Four of these join a shaker's tray to the driven plate below it, each passing through an opening in the fixed deck between them.

- The plate's top and the tray's seat are 17.5 mm apart.
- Both have a 4.5 mm hole on the part's axis for an M4 × 10 screw. The lower screw passes through 3 mm of plate, the upper one through 2.5 mm of tray and seal.
- The part circles on a 10 mm radius, upright and without turning, inside a round opening of 18.1 mm radius. At least 2 mm must stay clear all round.
- At 200 rpm the tray and its load pull sideways with up to 18 N, shared by the four.
- The tray's protective earth runs through these parts.
- Drips of water, buffer and 70% ethanol can reach them.
- Yearly need: 12,000.

Clearance sets the width here, and strength doesn't. One standoff takes 18 / 4 = 4.5 N at 17.5 mm, or 79 N mm. On a section modulus of about 100 mm³ that is 0.8 MPa.

I use hexagon bar, 10 mm across flats, so that a spanner can hold it while the screws are tightened. Its corners lie 5.8 mm from the axis and reach 15.8 mm as it circles, which leaves 2.3 mm in the opening. An 11 mm bar would leave less than 2 mm.

The bar is aluminium 6061-T6, sawn, faced to 17.5 mm in the lathe and tapped M4 right through. The screws enter 7 mm from below and 7.5 mm from above, so their tips stay 3 mm apart and both can pull tight. The metal is left bare, as an anodised skin would insulate the end faces that carry the earth path.

The model, in FreeCAD:

```python
"""Standoff."""

import math

import FreeCAD as App
import Part
from FreeCAD import Vector

BASE_WALL = 2.5
FOOT_H = 12
FLOOR = FOOT_H + BASE_WALL
BEARING_W = 7
WELL_LIP = 3
SPACER_H = 6
JOURNAL_L = 2 * BEARING_W + SPACER_H
COLLAR_H = 4
WEB_T = 4.5
POST_COLLAR_H = 7.5
REGISTER_H = 1.5
PLATE_T = 3
STANDOFF_AF = 10
LOW_BEARING = FLOOR + WELL_LIP
CRANK_SEAT = LOW_BEARING + JOURNAL_L
WEB = CRANK_SEAT + COLLAR_H
BELT = WEB + WEB_T
TOP_BEARING = BELT + POST_COLLAR_H
PLATE = TOP_BEARING + BEARING_W - REGISTER_H
TRAY_Z = 83
DISH_H = 3.5
STANDOFF_H = TRAY_Z - DISH_H - PLATE - PLATE_T

corner_r = STANDOFF_AF / 2 / math.cos(math.radians(30))
corners = [
    Vector(corner_r * math.cos(math.radians(a)), corner_r * math.sin(math.radians(a)), 0)
    for a in range(0, 360, 60)
]
hexagon = Part.Face(Part.makePolygon(corners + [corners[0]]))
standoff = hexagon.extrude(Vector(0, 0, STANDOFF_H))
standoff = standoff.cut(Part.makeCylinder(2, STANDOFF_H))

result = standoff
Part.show(result)
```
